Two 3 mm ABS skins of a robot's body meet at the left front corner, and this piece joins them from behind. Measured from the centre plane, the nose skin ends 174.5 mm out and the side skin begins at 176 mm; the gap is filled, sanded and painted. The joint runs up a face that leans back 3°. The corner's outer radius grows from 47 mm at 150 mm above the floor to 68 mm at 292 mm. A bumper opening ends 148 mm up, and a lamp begins 294 mm up. The seam must stay flush while the body is sanded and lifted on and off. One robot takes one, so 100 a year.

The strap has to follow a corner whose radius changes with height, which a flat strip wouldn't do. At 100 a year a mould isn't worth its price, so it is printed. ABS matches the skins, so one adhesive suits both sides of the joint.

It is 24 mm wide, centred 176 mm out, and laps the side skin by 12 mm and the nose skin by 10.5 mm. It runs from 150 to 292 mm up, 2 mm clear of the bumper opening and of the lamp. It is 2.5 mm thick and stands 0.09 mm off the skins for the adhesive. Only below about 200 mm up is the gap wider: there the side skin begins to swell into the front wing some 183 mm out, and at the foot of the strap's outer edge it stands about 0.7 mm off, so the adhesive must be a gap-filling one. The long edges are chamfered by 1 mm.

It is printed standing on its lower end, with a brim, so that the beads run round the corner and across the seam. On a long edge the layers would be stacked across the seam, and their joints, the weakest part of a print, would have to hold the two skins together.

The model, in CadQuery:

```python
"""Left nose strap. Bonded behind the nose's edge; it is the joggle on which the side panel lies flush"""

import cadquery as cq

SKIN = 3  # wall of the formed panels
HULL_X, SILL_Z, BELT_Z = 208, 72, 394  # silver body: half width, lower and upper edge
SEAM_X = 176  # the body is formed in panels, which are bonded here
BOND = 0.18
NOSE_Y, CHIN_R = -407, 36  # nose at the sill, and its corner
BAR_Y = -395
BAR_R = 70
BAR_Z = 304
LAP = 12
LAP_T = 2.5
GAPE_Z = 148
LIGHT_LAP = (10, 5)


def plan(z, half, front, front_r):
    """A level section of the left front quarter, with a round corner."""
    return (
        cq.Workplane("XY", origin=(0, 0, z))
        .moveTo(0, front)
        .lineTo(half - front_r, front)
        .tangentArcPoint((front_r, front_r))
        .lineTo(half, 0)
        .lineTo(0, 0)
        .close()
        .val()
    )


def up_the_nose(z, at_sill, at_bar):
    return at_sill + (at_bar - at_sill) * (z - SILL_Z) / (BAR_Z - SILL_Z)


def hull(inset=0):
    """The left front quarter of the silver body as a solid that runs past its trim lines."""
    low, high = SILL_Z - 10, BELT_Z + 10
    sections = [
        plan(z, HULL_X - inset, up_the_nose(z, NOSE_Y, BAR_Y) + inset, up_the_nose(z, CHIN_R, BAR_R) - inset)
        for z in (low, high)
    ]
    return cq.Workplane(obj=cq.Solid.makeLoft(sections, True))


strap = (
    cq.Workplane("XY", origin=(SEAM_X, BAR_Y, GAPE_Z + 2))
    .box(2 * LAP, 2 * BAR_R, BAR_Z - LIGHT_LAP[0] - GAPE_Z - 4, centered=(True, True, False))
    .intersect(hull(SKIN + BOND / 2))
    .cut(hull(SKIN + BOND / 2 + LAP_T))
)
# the four long upright edges
strap = strap.edges().filter(lambda e: e.Length() > 100).chamfer(1)

result = strap
```
